Inside a robot wrist, a short shaft takes drive from a long splined shaft and turns a mitre gear. All distances are from the point where the gears' axes cross. The gear has a 20 mm bore, lies from 19 to 34, and has a 0.5 mm shim behind it. Two 17 × 30 × 7 ball bearings begin at 58 and 97, and a 17 × 32 × 7 oil seal at 111. They sit in a sleeve whose bore is 31 mm near the gear and 26 between the bearings. The long shaft's external spline, module 0.6 with 18 teeth and 12 long, pushes in as far as 109 and must pull out again. Torque is 11 N m at peak, at up to 4400 rpm, in oil on the gear side. Build rate: 400 a year.

The gear is pressed on a 20.05 mm seat against a 26 mm shoulder at 34.5, where the shim sets its mounting distance. A 21 mm step ending at 58 backs the first bearing's inner ring only. The bearing seats are ground to 17.01, and a circlip groove at 104 holds the second bearing.

Beyond the groove I grind the shaft to 16.98, so that the bearings slide over the seal's track without marking it. The track is hardened.

The shaft ends at 122 in a splined socket, 15 deep, for the 12 mm spline. It is drilled 9.8 mm and rotary-broached; the drilling runs 4 mm deeper to give the broach room. The wall there is the weakest place: 16.98 outside and 12.24 across the tooth roots gives 702 mm³, so 11 N m makes only 16 MPa. C45 suffices and takes local hardening.

The model, in FreeCAD:

```python
"""Input shaft."""

import math
import FreeCAD as App
import Part
from FreeCAD import Vector

SLIDE = 0.02
SEAT = 0.01
PRESS = 0.05
SMALL_MITRE = (24, 9, 19, 34, 15)
SHIMS = {12: (18, 1), 20: (28, 0.5), 40: (50, 1)}  # DIN 988, by bore: outside and nominal thickness; one behind each mitre sets its mounting distance
CIRCLIPS = {12: (11.5, 1, 2.1), 17: (16.2, 1, 2.3), 25: (23.9, 1.2, 3), 40: (37.5, 1.75, 4.4)}  # DIN 471, by shaft: groove, thickness, width
SPLINES = {"A4": (0.8, 48, 24), "A5": (1, 24, 18), "A6": (0.6, 18, 12)}  # module, teeth, length; they enter one after the other as the wrist goes on
INPUT_SHAFT_D = 17
BEARINGS = {"6001": (12, 28, 8), "6005": (25, 47, 12), "6805": (25, 37, 7), "6903": (17, 30, 7), "6908": (40, 62, 12), "6812": (60, 78, 10), "6824": (120, 150, 16),
            "6905": (25, 42, 9), "HK1210": (12, 16, 10)}


def polar(r, angle):
    return r * math.cos(math.radians(angle)), r * math.sin(math.radians(angle))


def turned(profile):
    """A solid of revolution about z, through (radius, z)."""
    points = [Vector(r, 0, z) for r, z in profile]
    face = Part.Face(Part.makePolygon(points + points[:1]))
    return face.revolve(Vector(0, 0, 0), Vector(0, 0, 1), 360)


POINT = math.tan(math.radians(90 - 140 / 2)) / 2  # length of a drill's point, in diameters


def drilled(z, d, depth):
    """The metal that a drill takes away, going down from z."""
    r, top = d / 2, z + 0.01
    return turned([(0, z - depth - POINT * d), (r, z - depth), (r, top), (0, top)])


def stepped(outside, edge=0.5):
    """A turned profile from steps (diameter, from, to), with a lead-in on each outer corner."""
    ring = [Vector(d / 2, z, 0) for d, z0, z1 in outside for z in (z0, z1)]
    ring += [Vector(0, outside[-1][2], 0), Vector(0, outside[0][1], 0)]
    profile = []
    for a, b, c in zip(ring[-1:] + ring[:-1], ring, ring[1:] + ring[:1]):
        come, go = (b - a).normalize(), (c - b).normalize()
        sharp = come.cross(go).z > 0.99 and b.x > 0 and min((b - a).Length, (c - b).Length) > 2.5 * edge
        profile += [b - come * edge, b + go * edge] if sharp else [b]
    return [(round(p.x, 3), round(p.y, 3)) for p in profile]


def clip_groove(shaft, z):
    """Root, from and to of a circlip's groove that begins at z."""
    return CIRCLIPS[shaft][0], z, z + CIRCLIPS[shaft][1] + 0.1


def relief(root, z0, z1):
    return turned([(root / 2, z0), (root, z0), (root, z1), (root / 2, z1)])


def spline_sizes(axis):
    """Diameters of the shaft's tips, of the hub's bore, and of the neck in which the hob runs out."""
    module, teeth, _ = SPLINES[axis]
    return [round(module * (teeth + more), 1) for more in (2, -1.7, -2.7)]


def spline_corners(axis, hub=False):
    """The outline of a shaft with involute teeth, or of the opening in its hub: a sliding fit."""
    module, teeth, _ = SPLINES[axis]
    pitch = module * teeth / 2

    def involute(r):
        angle = math.acos(min(1, pitch * math.cos(math.radians(20)) / r))
        return math.tan(angle) - angle

    radii = [pitch + module * h for h in ((-1.1, -0.4, 0.3, 1.2) if hub else (-1.25, -0.4, 0.3, 1))]
    flank = [(r, math.degrees(math.pi / 2 / teeth + involute(pitch) - involute(r) + (SLIDE if hub else -SLIDE) / pitch)) for r in radii]
    return [polar(r, 360 * k / teeth + side * half) for k in range(teeth) for side in (-1, 1) for r, half in flank[::-side]]


def spline(axis, z0, z1, hub=False):
    points = [Vector(x, y, z0) for x, y in spline_corners(axis, hub)]
    return Part.Face(Part.makePolygon(points + points[:1])).extrude(Vector(0, 0, z1 - z0))


INPUT_END = 122
SOCKET_L = 15
INPUT_RINGS = (58, 97)
CLIP = clip_groove(INPUT_SHAFT_D, INPUT_RINGS[1] + BEARINGS["6903"][2])
TRACK = CLIP[1] + 0.5
GEAR_SEAT = (20 + PRESS, SMALL_MITRE[2] + 1, SMALL_MITRE[3] + SHIMS[20][1])
INPUT_SHAFT = stepped([GEAR_SEAT, (26, GEAR_SEAT[2], INPUT_RINGS[0] - 2), (21, INPUT_RINGS[0] - 2, INPUT_RINGS[0]),
                       (INPUT_SHAFT_D + SEAT, INPUT_RINGS[0], TRACK), (INPUT_SHAFT_D - SLIDE, TRACK, INPUT_END)])
INPUT_SOCKET = drilled(INPUT_END, spline_sizes("A6")[1], SOCKET_L + 4)

shaft = turned(INPUT_SHAFT)
shaft = shaft.cut(INPUT_SOCKET)
shaft = shaft.cut(relief(*CLIP))
shaft = shaft.cut(spline("A6", INPUT_END - SOCKET_L, INPUT_END, hub=True))

result = shaft
Part.show(result)
```
